Design the plate that carries six ST fibre adapters in a distribution box. Its outline follows the common format: 130 x 29 mm, with two 6.4 mm latch holes 118 mm apart on the long centre line. Datum: the plate's centre.

It lies on a steel wall over a window of 104 x 25 mm. The latches grip 3.52 mm in all, and the wall with its paint takes 1.36.

Each adapter has a 3/8-24 thread (9.53 mm) with two flats 7.6 apart, which must keep it from turning. Its 10.8 mm collar sits behind the plate, inside the window, and an 11 mm hexagon nut in front. Users turn plugs up to 11.5 mm across by hand, next to one another.

A cord can be pulled with 50 N, away from the wall, at any port. Indoor use; 12,000 plates a year.

At 12,000 a year a progressive die pays, and a flat plate suits it. The latch grip leaves 2.16 mm, which is 2 mm DC01 with powder on both faces.

That thickness also carries the load. A 50 N pull at a middle port bends the plate between its latches with 1,440 N mm. Beside the hole 21 mm of width is left, so the stress is 103 MPa, against a yield of at least 140. At 1.5 mm it would be 183 MPa.

The six holes are 17.3 mm apart. The end collars then stay 3 mm inside the window, and fingers have 5.8 mm between the widest plugs. The sheet between holes is 7.4 mm, ample for the die.

Each hole is 9.86 mm with flats 7.96 apart. Paint brings these to 9.7 and 7.8, so the adapter goes in with little play and its flats stop it turning. The latch holes are 6.56 for the same reason, and the corners are rounded to 2 mm.

The part in CadQuery (millimetres):

```python
"""Adapter plate."""

import cadquery as cq

COAT = 0.08
PLATE_L, PLATE_W, PLATE_T, PLATE_R = 130, 29, 2, 2
LATCH_CENTRES = 118
PUSH_HOLE = 6.4
LATCH_HOLE = PUSH_HOLE + 2 * COAT  # holes have their standard sizes once coated
PORT_D = 9.7 + 2 * COAT
PORT_FLATS = 7.8 + 2 * COAT
PORT_PITCH = 17.3
PORTS = 6


def make_blank_plate():
    return (
        cq.Workplane("XY")
        .box(PLATE_W, PLATE_L, PLATE_T, centered=(True, True, False))
        .edges("|Z")
        .fillet(PLATE_R)
        .faces(">Z")
        .workplane()
        .rarray(1, LATCH_CENTRES, 1, 2)
        .hole(LATCH_HOLE)
    )


ports = (
    cq.Workplane("XY")
    .rarray(1, PORT_PITCH, 1, PORTS)
    .circle(PORT_D / 2)
    .extrude(PLATE_T)
    .intersect(cq.Workplane("XY").rect(PORT_FLATS, PLATE_L).extrude(PLATE_T))
)

plate = make_blank_plate().cut(ports)

result = plate
```
